Two skins a year cover the upper sides of a submarine's flooded middle body, which is 1,270 mm square with 320 mm corners. Each fills a gap 1,490 mm long between two ring bands, from a deck panel's edge 261 mm off the centreline, round the corner, to a belly skin's edge 111 mm below it, and lies in rebates 4.1 mm deep. From mid-length, M6 threads lie at 727 mm each way in the rings (four each, drilled through the skin once the frame is welded), at 0, 260 and 520 mm in a loose strap behind the seam with the belly skin, 93 mm below the centreline, and at 180 and 520 mm in a deck rail 293 mm off it; two M8 latches sit at 690 mm on the strap's line. Nothing may stand proud of the hull but the latches, and the flow at 6 knots brings 4.9 kPa.

This surface bends one way only, so a laser-cut sheet of 5052 and a pass through the rolls make it without any tool.

The sheet is 4 mm thick, which fills the 4.1 mm rebate. A countersunk M6 head takes 2.2 mm of that and leaves a 1.8 mm land under it. The strap joins this skin to the belly skin but isn't fixed to the frame, so it doesn't count as a support. If the full 4.9 kPa acted on one face, the flat side would span 630 mm from corner to corner: 0.0049 × 630² / 8 × 6 / 4² = 91 MPa, still below the alloy's yield of about 160 MPa.

The skin is 1,488 mm long and stops 1 mm short of each seam. Seventeen countersunk holes and two plain 9 mm latch holes match the threads behind. The pattern is the same from both ends, so one drawing serves both sides, turned end for end. The cut edges are broken by 0.3 mm so that paint holds on them.

The model, in build123d:

```python
"""Shoulder skin, drawn in its place to starboard.

x runs forward from the tip of the propeller cap, y to port, z up from the centreline; mid-length is x = 3235.
"""

import math
from typing import NamedTuple
from build123d import *

HALF, CORNER = 635, 320  # the parallel body: half width and corner radius
SKIN = 4  # aluminium skins
SEAM = 1  # a panel ends this far short of its seam
EDGE_BREAK = 0.3  # on the cut edges of the aluminium skins, the tail cone's rim and the joints' bands with their drains, before they are painted
X_STERN, R_STERN = 172, 81
X_CONE, R_CONE = 540, 211
X_FULL = 2365  # the tail reaches the full section
X_JOINTS = (2445, 4025)
X_MID = sum(X_JOINTS) / 2
X_CAP, X_NOSE, NOSE_EDGE = 5170, 5470, 315
CORNER_SLOPE = 0.37  # the tail's four corners rise a little faster than its flats
Z_SEAM = -110
DECK_HALF = 262
LATCH_OFFSET = 690
ARRAY_TILT = 25
BAND = 45
PLATE = 20
BAY = 260  # half the width between the girders
GIRDER_OUT = BAY + PLATE
STRAP_ROW = 17
DECK_ROWS = (245, 293)
CONE_ROW_X = 526
HUB_ROW = (-105, 0, 105)
ARRAY = (970, 100, 25)
ARRAY_PAD = (50, 24)
CLEARANCE = {3: 3.4, 4: 4.5, 5: 5.5, 6: 6.6, 8: 9, 10: 11, 12: 13.5, 16: 17.5}
SUNK_HEAD = {5: 11.2, 6: 11, 10: 22.4, 12: 26.88}  # ISO 10642; the skins' M6 are DIN 965, whose head leaves a land in them
SIDES = (-1, 1)  # starboard, port


def facing(point, normal, x_dir=None):
    return (Plane(point, x_dir, normal) if x_dir else Plane(point, z_dir=normal)).location


def station(x):
    """A cross section: its x is to port, its y up, its z forward."""
    return Plane.YZ.offset(x).location


def on_face(points, z, way=1):
    return [facing((x, y, z), (0, 0, way), (1, 0, 0)) for x, y in points]


def evenly(count, start=0):
    return [start + 360 * k / count for k in range(count)]


def spread(first, last, count):
    return [first + (last - first) * k / (count - 1) for k in range(count)]


def on_girder(side, points, y=GIRDER_OUT, way=1):
    """Places on a girder's side, facing outboard (way 1) or inboard."""
    return [facing((x, side * y, z), (0, side * way, 0), (1, 0, 0)) for x, z in points]


def within(frames, places):
    return [frame * place for frame in frames for place in places]


def local(frame, places):
    return within([frame.inverse()], places)


class Holes(NamedTuple):
    """Like holes. Each place lies in a mouth, with its z out of the work."""

    places: list
    d: float
    depth: float
    tap: float = 0
    pitch: float = 0
    thread: float = 0
    sink: float = 0
    ream: bool = False


def clear(places, size, depth):
    return Holes(places, CLEARANCE[size], depth + 1)


def sunk(places, size, depth):
    return Holes(places, CLEARANCE[size], depth + 1, sink=SUNK_HEAD[size])


def drill(*groups):
    """Cuts the holes out of the part that is being built."""
    for holes in groups:
        r = holes.d / 2
        wall = [(holes.sink / 2 + 1.5, 1.5), (r, r - holes.sink / 2)] if holes.sink else [(r, 1.5)]
        if holes.tap:
            wall = [(holes.tap / 2, 1.5), (holes.tap / 2, -holes.thread), (r, -holes.thread)]
        cutter = Solid.revolve(outline([(0, 1.5), *wall, (r, -holes.depth), (0, -holes.depth)], Plane.XZ), 360, Axis.Z)
        with Locations(*holes.places):
            add(cutter, mode=Mode.SUBTRACT)


def outline(points, plane=Plane.XY):
    return Face(Wire.make_polygon([plane.from_local_coords(p) for p in points]))


CONE_SLOPE = (R_CONE - R_STERN) / (X_CONE - X_STERN)
ROOT2 = math.sqrt(2)


def cone(x):
    return R_STERN + CONE_SLOPE * (x - X_STERN)


def faired(x, start, slope, end):
    """Height and slope of a line from the cone's rim that runs through an arc into the parallel body."""
    angle = math.atan(slope)
    radius = (X_FULL - X_CONE - (end - start) / slope) / math.tan(angle / 2)
    back = max(X_FULL - x, 0)
    if back > radius * math.sin(angle):
        return start + slope * (x - X_CONE), slope
    rise = math.sqrt(radius**2 - back**2)
    return end - radius + rise, back / rise


def diagonal(x, inset=0):
    """From the centreline to the middle of a corner, that far under the surface."""
    d, slope = faired(x, R_CONE + 0.6, CORNER_SLOPE, ROOT2 * (HALF - CORNER) + CORNER)
    return d - inset * math.hypot(1, slope)


def section(x, inset=0):
    """Half width and corner radius at x, that far under the surface."""
    if x > X_NOSE - NOSE_EDGE:
        drop = NOSE_EDGE - math.sqrt((NOSE_EDGE - inset) ** 2 - (x - X_NOSE + NOSE_EDGE) ** 2)
        return HALF - drop, CORNER - drop
    half, slope = faired(x, R_CONE, CONE_SLOPE, HALF)
    half -= inset * math.hypot(1, slope)
    return half, min((ROOT2 * half - diagonal(x, inset)) / (ROOT2 - 1), half - 0.5)


def square(half, corner, z=0):
    face = outline([(-half, -half), (half, -half), (half, half), (-half, half)], Plane.XY.offset(z))
    return face.fillet_2d(corner, face.vertices())


def girth(x, inset=0):
    """Along the surface from the middle of a side to the middle of a corner."""
    half, corner = section(x, inset)
    return half - corner + corner * math.pi / 4


def skin_point(x, s, inset=0):
    """On the top quarter, s along the girth to port."""
    half, corner = section(x, inset)
    flat = half - corner
    angle = max(abs(s) - flat, 0) / corner
    return Vector(x, math.copysign(min(abs(s), flat) + corner * math.sin(angle), s), flat + corner * math.cos(angle))


def on_skin(x, s):
    point = skin_point(x, s)
    along, across = skin_point(x + 0.5, s) - skin_point(x - 0.5, s), skin_point(x, s + 0.5) - skin_point(x, s - 0.5)
    return facing(point, along.cross(across), along)


QUARTERS = TOP, STARBOARD, BOTTOM, PORT = [Rot(turn, 0, 0) for turn in (0, 90, 180, 270)]


def skin_row(x, girths, quarters=QUARTERS):
    return within(quarters, [on_skin(x, s) for s in girths])


def both(*values):
    return [side * v for v in values for side in SIDES]


LAND_ROW = BAND + 18
RING_ROW = [*both(160, 372), girth(X_MID)]
BOW_ROW = [*both(210, 410), girth(X_MID)]
HALF_TURNS = [Pos(X_MID, 0, 0) * Rot(0, 0, turn) * Pos(-X_MID, 0, 0) for turn in (0, 180)]  # the middle section is alike end for end


def seam_screws(stations, z, side=-1, rows=SIDES):
    return [(PORT if side > 0 else STARBOARD) * on_skin(x, -side * (z + row * STRAP_ROW)) for x in stations for row in rows]


CONE_SCREWS = [Rot(turn + math.degrees(s / R_CONE), 0, 0) * facing((CONE_ROW_X, 0, cone(CONE_ROW_X)), (-CONE_SLOPE, 0, 1)) for turn in evenly(4) for s in HUB_ROW]
KEEL_SCREWS = skin_row(X_JOINTS[0] - LAND_ROW, [0], [BOTTOM])  # sunk: no head stands proud where the hull lies on the deck
MIDDLE_RING_SCREWS = skin_row(X_JOINTS[0] + LAND_ROW, RING_ROW)
NOSE_RING_SCREWS = skin_row(X_JOINTS[1] + LAND_ROW, RING_ROW)
BOW_RING_SCREWS = skin_row(X_CAP - STRAP_ROW, BOW_ROW)
MID_STRAP_SCREWS = seam_screws(spread(X_MID - 520, X_MID + 520, 5), Z_SEAM)
NOSE_STRAP_SCREWS = {side: seam_screws(spread(4240, 5020, 4), Z_SEAM, side) for side in SIDES}
DECK_RAIL_SCREWS = on_face([(X_MID + x, -DECK_ROWS[0]) for x in (0, *both(55, 440, 680))] + [(X_MID + x, -DECK_ROWS[1]) for x in both(180, 520)], HALF)
ARRAY_PLACE = STARBOARD * on_skin(X_MID, CORNER - HALF - CORNER * math.radians(ARRAY_TILT))
ARRAY_POINTS = [(s * (ARRAY[0] - ARRAY_PAD[0]) / 2 + x, 0) for s in SIDES for x in both(ARRAY_PAD[0] / 4)]
ARRAY_SCREWS = within([ARRAY_PLACE], on_face(ARRAY_POINTS, 0))
SKIN_SCREWS = [
    *CONE_SCREWS, *KEEL_SCREWS, *NOSE_RING_SCREWS, *BOW_RING_SCREWS, *within(HALF_TURNS, MIDDLE_RING_SCREWS + MID_STRAP_SCREWS + DECK_RAIL_SCREWS + ARRAY_SCREWS),
    *[place for side in SIDES for place in NOSE_STRAP_SCREWS[side]],
]  # fmt: skip


def own_screws(screws, x0, x1, keep, frame=TOP):
    """Those of the panel between two stations; keep tells by y and z which are its own."""
    return [p for p in local(frame, screws) if x0 < p.position.X < x1 and keep(p.position.Y, p.position.Z)]


def skin_holes(x0, x1, keep):
    return sunk(own_screws(SKIN_SCREWS, x0, x1, keep), 6, SKIN + 1)


MID_SKIN_X = (X_JOINTS[0] + BAND + SEAM, X_JOINTS[1] - BAND - SEAM)
LATCHES = on_girder(-1, [(X_MID + x, Z_SEAM + STRAP_ROW) for x in both(LATCH_OFFSET)], HALF)


def skin_tube(x0, x1, y, z):
    """Adds the part of the rolled skin that lies in those ranges of y and z."""
    extrude(station(x0) * (square(HALF, CORNER) - square(HALF - SKIN, CORNER - SKIN)), x1 - x0, (1, 0, 0))
    with Locations((x0, y[0], z[0])):
        Box(x1 - x0, y[1] - y[0], z[1] - z[0], align=Align.MIN, mode=Mode.INTERSECT)


def break_edges(sheet):
    """Chamfers the sheet that is being built wherever a broad face meets a cut one."""
    broad = sheet.faces().filter_by(lambda face: face.area > SKIN * face.outer_wire().length)
    cut = (sheet.faces() - broad).edges()
    chamfer([edge for edge in broad.edges() if edge in cut], EDGE_BREAK)


ACROSS = (-HALF - 1, HALF + 1)
ABOVE_SEAM = (Z_SEAM + SEAM, HALF + 1)
SHOULDER_SKIN_HOLES = [skin_holes(*MID_SKIN_X, lambda y, z: y < -DECK_HALF and z > Z_SEAM), clear(LATCHES, 8, SKIN)]

with BuildPart() as skin:
    skin_tube(*MID_SKIN_X, (ACROSS[0], -DECK_HALF - SEAM), ABOVE_SEAM)
    break_edges(skin)
    drill(*SHOULDER_SKIN_HOLES)

result = skin.part
```
